- Two sloping legs guide a wire into a 25 kg robot as a drone lowers it. This part ties their free ends together and steadies two rod antennas.
- Datum: x = 0 midway between the legs; s runs up the legs from their feet.
- The legs' inner faces stand at x = ±195.
- Lugs on the legs offer M4 threads, square to the legs' plane, at x = ±189, s = 14 and s = 134.
- An antenna clip stands on the outer face, held by M3 screws from behind at x = 71 and x = 130, s = 139.
- Load: while landing, the robot's 245 N can rub along the wire on the legs. At a friction of 0.3 that is about 75 N along x at the feet.
- Wind, snow and ice; low weight matters.
- Yearly need: 100.

The load tries to push the two legs over sideways, in their own plane. A flat lattice resists that with diagonals and lets wind and snow through. A solid plate of the same outline would weigh 389 x 137 x 4 mm x 2.7 g/cm³ = 0.58 kg.

I cut it by laser from 4 mm 6061-T6 and coat it black. It is 389 mm wide, which leaves 0.5 mm at each end for coat and play. A truss that filled the 390 mm between the legs would measure 390.16 mm with some 0.08 mm of coat on each end, and bind. Two chords 8 mm wide run along its edges, with seven ribs of 4.5 mm between them. If one long diagonal took the whole push, at 25 degrees to the chords, it would carry 75 / cos 25° = 83 N, or 4.6 MPa.

Round pads of 9 mm radius surround the four 4.5 mm screw holes, trimmed flush with the outline. The windows' corners have a 1 mm radius. The clip's two 3.4 mm holes sit in the upper chord, and are drilled.

The model, in build123d:

```python
"""Truss."""

from build123d import *

PZ = (0, 0, 1)
NZ = (0, 0, -1)
DOWN = (Align.CENTER, Align.CENTER, Align.MAX)
SIDES = (1, -1)  # the legs at +x and -x
CLEAR = {3: 3.4, 4: 4.5, 5: 5.5, 6: 6.6}
CHEEK_X, CHEEK_T = 187, 8
LEG_X = CHEEK_X + CHEEK_T
TRUSS_T, TRUSS_S, TRUSS_RIB, TRUSS_CHORD, TRUSS_CROSS = 4, (10, 139), 4.5, 8, 80
TRUSS_BOLT_X, TRUSS_BOLT_S, TRUSS_PAD = LEG_X - 6, (14, 134), 9
TRUSS_PLAY = 0.5  # at each end, for the coat and an easy fit between the legs
CLIP_SCREW_X = (71, 130)


def seat(point, facing):
    """The place on a face where a screw or hole sits: its z looks out of the work."""
    return Location(Plane(point, z_dir=facing))


def drill(points, facing, d, depth):
    with Locations(*[seat(p, facing) for p in points]):
        Cylinder(d / 2, depth, align=DOWN, mode=Mode.SUBTRACT)


low, high = TRUSS_S
knot = low + (high - low) * (1 - TRUSS_CROSS / LEG_X)
ribs = [((0, low), (0, high))] + [rib for side in SIDES for rib in (((side * LEG_X, high), (-side * TRUSS_CROSS, low)), ((side * LEG_X, low), (0, high)), ((side * TRUSS_CROSS, low), (side * TRUSS_CROSS, knot)))]
with BuildPart() as truss:
    with BuildSketch(mode=Mode.PRIVATE) as lattice:
        for a, b in ribs:
            SlotCenterPoint((Vector(a) + Vector(b)) / 2, b, TRUSS_RIB)
        with Locations((0, low), (0, high)):
            Rectangle(2 * LEG_X, TRUSS_CHORD)
        with Locations(*[(side * TRUSS_BOLT_X, s) for side in SIDES for s in TRUSS_BOLT_S]):
            Circle(TRUSS_PAD)
        with Locations((0, (low + high) / 2)):
            Rectangle(2 * (LEG_X - TRUSS_PLAY), high - low + TRUSS_CHORD, mode=Mode.INTERSECT)
    windows = [wire.offset_2d(-1, Kind.INTERSECTION).offset_2d(1) for wire in lattice.face().inner_wires()]
    extrude(Face(lattice.face().outer_wire(), windows), amount=TRUSS_T, dir=PZ)
    drill([(side * TRUSS_BOLT_X, s, 0) for side in SIDES for s in TRUSS_BOLT_S], NZ, CLEAR[4], TRUSS_T)
    drill([(x, high, 0) for x in CLIP_SCREW_X], NZ, CLEAR[3], TRUSS_T)

result = truss.part
```
